The stiff left half inside a talking toy's plush head. Millimetres: x rearward from the front legs, z from the floor, y from the middle plane. Points are (x, z).

- The plush's inside lies about x −51 to 40, y 47, z up to 222. Soft filling must fit between.
- The body grips a round neck in a bore of 26.4, axis x −2, z 117 to 129. A 5 mm peg enters from the side at z 123, to 10.5 from the axis.
- The right half has bosses 5.6 across, standing 1.2 past the middle plane, at (−22, 188), (18, 186) and (18, 153). Screws are 2.6 × 10, driven from the left.
- A speaker, 28 across with a rim 2.5 thick, faces left at (−10, 163).
- One lead enters at the crown, x −3.5. Three leads pass down the neck.
- Children squeeze it, and it must survive a 0.8 m drop in its carton.
- Yearly: 100,000.

A hollow egg with a neck does the job: it keeps the head's shape under a squeeze and leaves room for the speaker. It reaches 39 mm from the middle, so about 8 mm of filling softens it. The wall is 2.5 mm of ABS, injection moulded and parted on the middle plane. The egg's hollow starts at z 132.5, to keep that wall round the root of the neck, where a pull on the head bends it: started at z 130, level with the outside, it would leave about 0.1 mm less. The right half takes the same pull, so its designer is asked to start its hollow at z 132.5 too.

The neck is 26 mm across, with 0.2 mm of play all round in the body's bore. Inside it is 21 mm, ample for three leads. A 5.25 mm hole takes the peg, which stops the head from turning or lifting.

The screws sit in deep wells, so no head meets the filling. Each tube has a shallow recess that drops over the other half's boss and lines up the seam.

The speaker rests in a ring with a 28.2 mm bore and sounds through seven 3 mm holes, too small for a finger. It is glued in, for nothing else keeps it from falling inward. A small notch at the crown, on the parting plane, lets the lead in without a drilled hole.

The model, in build123d:

```python
"""Left core, lying as it is moulded: x is the brief's x, y is the height from the floor, and z runs left from the middle plane."""

import functools
import math
from bisect import bisect
from itertools import accumulate
from build123d import *

DRAFT = 0.6
PLAY = 0.25


def step_from(point, length, angle):
    return point[0] + length * math.cos(math.radians(angle)), point[1] + length * math.sin(math.radians(angle))


POST_D = 5
SCREW_LENGTH = 10
PILOT_D = 2.1
CLEAR_D = 2.9
WELL_D = 5.3
BOSS_D = 5.6
TUBE_D = 8
SEAT_T = 1.8
SPIGOT = 1.2
SEAT = SEAT_T + SPIGOT
SHELL_WALL = 2.5
NECK_X, NECK_R, NECK_Z, NECK_PEG_Z = -2, 13, (117, 129), 123
CORE = [(130, -12, 8, -10, 10, 2), (134, -24, 18, -22, 22, 2.1), (146, -36, 29, -34, 34, 2.2), (170, -39, 34, -39, 39, 2.3), (194, -36, 31, -35, 35, 2.2), (209, -24, 18, -22, 22, 2.1), (214, -7, 0, -4, 4, 2)]
CORE_SCREWS = [(-22, 188), (18, 186), (18, 153)]
SPEAKER_AT = (-10, 163)
SPEAKER_D = 28
SPEAKER_Y = 29


def eased(rows, step):
    """Rows at even steps, on curves that pass through the given ones and never overshoot them."""
    spans = [math.hypot(b[0] - a[0], max(abs(v - u) for u, v in zip(a[1:5], b[1:5]))) for a, b in zip(rows, rows[1:])]
    rates = [[(v - u) / h for u, v in zip(a, b)] for a, b, h in zip(rows, rows[1:], spans)]
    slopes = [rates[0], *([2 * p * q / (p + q) if p * q > 0 else 0 for p, q in zip(a, b)] for a, b in zip(rates, rates[1:])), rates[-1]]
    starts = [0, *accumulate(spans)]
    count = max(round(starts[-1] / step), 6)
    out = []
    for i in range(count + 1):
        along = i * starts[-1] / count
        k = min(bisect(starts, along), len(spans)) - 1
        t, h = (along - starts[k]) / spans[k], spans[k]
        out.append([(1 + 2 * t) * (1 - t) ** 2 * a + t * (1 - t) ** 2 * h * p + t * t * (3 - 2 * t) * b + t * t * (t - 1) * h * q
                    for a, b, p, q in zip(rows[k], rows[k + 1], slopes[k], slopes[k + 1])])
    return out


def evened(line, count):
    """So many equal steps along a line of points."""
    run = [0, *accumulate((q - p).length for p, q in zip(line, line[1:]))]
    points = []
    for k in range(count + 1):
        along = run[-1] * k / count
        i = min(bisect(run, along), len(line) - 1) - 1
        points.append(line[i] + (line[i + 1] - line[i]) * ((along - run[i]) / (run[i + 1] - run[i])))
    return points


def ring(row, axis, count, belly=0.0, lean=0.0):
    """Evenly spaced points round one row. belly fills its lower half, lean drafts it from the middle outward."""
    at, a0, a1, b0, b1, fullness = row
    fine = []
    for k in range(241):
        turn = math.tau * (k / 240 - 0.125)
        c, s = math.cos(turn), math.sin(turn)
        n = fullness + belly * (fullness - 2) * (s < 0)
        reach = (abs(c) ** n + abs(s) ** n) ** (-1 / n)
        a, b = (a0 + a1 + (a1 - a0) * c * reach) / 2, (b0 + b1 + (b1 - b0) * s * reach * (1 - lean * abs(c) * reach)) / 2
        fine.append(Vector(at, a, b) if axis == "x" else Vector(a, b, at))
    return evened(fine, count)[:-1]


def shifted(grid, amount):
    """The grid moved outward, square to its surface, by amount(point)."""
    out = []
    for i, points in enumerate(grid):
        before, after = grid[max(i - 1, 0)], grid[min(i + 1, len(grid) - 1)]
        out.append([p + (points[(k + 1) % len(points)] - points[k - 1]).cross(after[k] - before[k]).normalized() * amount(p) for k, p in enumerate(points)])
    return out


def roughened(grid, relief):
    """The grid with its relief, which dies out toward both ends."""
    calm = [min(1, i / 3, (len(grid) - 1 - i) / 3) for i in range(len(grid))]
    return [[p + (q - p) * share for p, q in zip(plain, rough)] for plain, rough, share in zip(grid, shifted(grid, relief), calm)]


def lofted(grid):
    return Solid.make_loft([Wire([Edge.make_spline(points, periodic=True, parameters=list(range(len(points) + 1)))]) for points in grid])


def sculpt(rows, axis, grow=0.0, relief=None, step=6, **form):
    """A smooth solid through rows along the axis, with its relief, and its surface moved outward by grow."""
    step = min(step, 4) if relief else step
    girth = max(r[2] - r[1] + r[4] - r[3] for r in rows) * 1.65
    plain = [ring(row, axis, max(8 * round(girth / step / 8), 16), **form) for row in eased(rows, step)]
    grid = shifted(roughened(plain, relief) if relief else plain, lambda p: grow)
    way = Vector(1, 0, 0) if axis == "x" else Vector(0, 0, 1)
    for end, outward in ((0, -1), (-1, 1)):  # a tip moves along the axis, and a wide end stays where it is
        tip = rows[end][4] - rows[end][3] <= 20  # the egg's foot counts as one, which keeps the wall full round the neck
        grid[end] = [p + way * (rows[end][0] + tip * outward * grow - p.dot(way)) for p in (plain if tip else grid)[end]]
    return lofted(grid)


def between(x=(-300, 300), y=(-300, 300), z=(-300, 300)):
    """The block between these bounds."""
    (x0, x1), (y0, y1), (z0, z1) = sorted(x), sorted(y), sorted(z)
    return Solid.make_box(x1 - x0, y1 - y0, z1 - z0, Plane((x0, y0, z0)))


def taper(length, draft=DRAFT):
    return abs(length) * math.tan(math.radians(draft))


def frustum(d0, d1, z0, z1, at):
    plane = Plane((*at, z0), x_dir=(1, 0, 0), z_dir=(0, 0, z1 - z0))
    return Solid.make_cylinder(d0 / 2, abs(z1 - z0), plane) if d0 == d1 else Solid.make_cone(d0 / 2, d1 / 2, abs(z1 - z0), plane)


def cone(d, z0, z1, at=(0, 0), draft=DRAFT):
    """A drafted round, d across at z1 and wider at z0."""
    return frustum(d + 2 * taper(z1 - z0, draft), d, z0, z1, at)


def rod(d, z0, z1, at=(0, 0)):
    return Solid.make_cylinder(d / 2, abs(z1 - z0), Plane((*at, min(z0, z1))))


def bore(d, z0, z1, at=(0, 0), lead=0.3, draft=0):
    """A hole to z1, d across behind the lead-in at its mouth z0."""
    edge = z0 + math.copysign(lead, z1 - z0)
    return frustum(d, d - 2 * taper(z1 - z0, draft), edge, z1, at).fuse(frustum(d + 2 * lead, d, z0, edge, at))


CUT, KEEP = Mode.SUBTRACT, Mode.INTERSECT
LEFT = 1
EYE = POST_D + PLAY


def screw_pillars(side, places, wall, far, clasp=0.0):
    """What to add and what to cut for screws that run from the left half into the right; clasp: a lug lies between the halves."""
    adds, cuts = [], []
    for at in places:
        if side == LEFT:
            adds.append(cone(TUBE_D, wall, clasp, at))
            cuts += [cone(WELL_D, far, SEAT, at), rod(CLEAR_D, 0, SEAT, at), *([] if clasp else [rod(BOSS_D + 0.2, 0, SPIGOT, at)])]
        else:
            end = -clasp if clasp else SPIGOT
            adds.append(cone(BOSS_D, -wall, end, at))
            cuts += [bore(PILOT_D, end, SEAT - SCREW_LENGTH - 1, at, draft=DRAFT), cone(CLEAR_D, -far, SEAT - SCREW_LENGTH - 2.5, at)]
    return adds, cuts


@functools.cache
def head_core(grow=0.0):
    return sculpt(CORE, "z", grow, step=7)


def laid_flat(solid):
    """A body built upright, with z as its height, turned into the frame of a half that is moulded along z."""
    return solid.rotate(Axis.X, -90)


def neck(radius, z0, z1):
    """An upright round on the neck's axis; its ends are coned for draft."""
    section = Face(Wire.make_polygon([(NECK_X, 0, z0 - 0.6), (NECK_X + radius, 0, z0), (NECK_X + radius, 0, z1), (NECK_X, 0, z1 + 0.6)]))
    return laid_flat(Solid.revolve(section, 360, Axis((NECK_X, 0, 0), (0, 0, 1))))


def foil_slot(side):
    return between((-5, -2), (CORE[-1][0] - 5, CORE[-1][0] + 5), (0, side * 1.5))


side = LEFT

middle = laid_flat(head_core(-SHELL_WALL / 2))
pillars, holes = screw_pillars(side, CORE_SCREWS, 45, 45)
holes += [rod(EYE, 0, side * 20, (NECK_X, NECK_PEG_Z)), foil_slot(side)]
if side == LEFT:
    seat = cone(SPEAKER_D + 3, 45, SPEAKER_Y - 3, SPEAKER_AT, 2).cut(bore(SPEAKER_D + 0.2, SPEAKER_Y - 3, SPEAKER_Y, SPEAKER_AT), cone(SPEAKER_D - 2.8, SPEAKER_Y - 3, 46, SPEAKER_AT, 2))
    pillars.append(seat)
    holes += [rod(3, SPEAKER_Y, 45, at) for at in (SPEAKER_AT, *(step_from(SPEAKER_AT, 7, 60 * k) for k in range(6)))]
with BuildPart() as core:
    add([laid_flat(head_core()), neck(NECK_R, NECK_Z[0], NECK_Z[1] + 8)])
    add([laid_flat(head_core(-SHELL_WALL)), neck(NECK_R - SHELL_WALL, NECK_Z[0] - 3, NECK_Z[1] + 11)], mode=CUT)
    add(between(z=(0, side * 90)), mode=KEEP)
    add([pillar & middle for pillar in pillars])
    add(holes, mode=CUT)

result = core.part
```
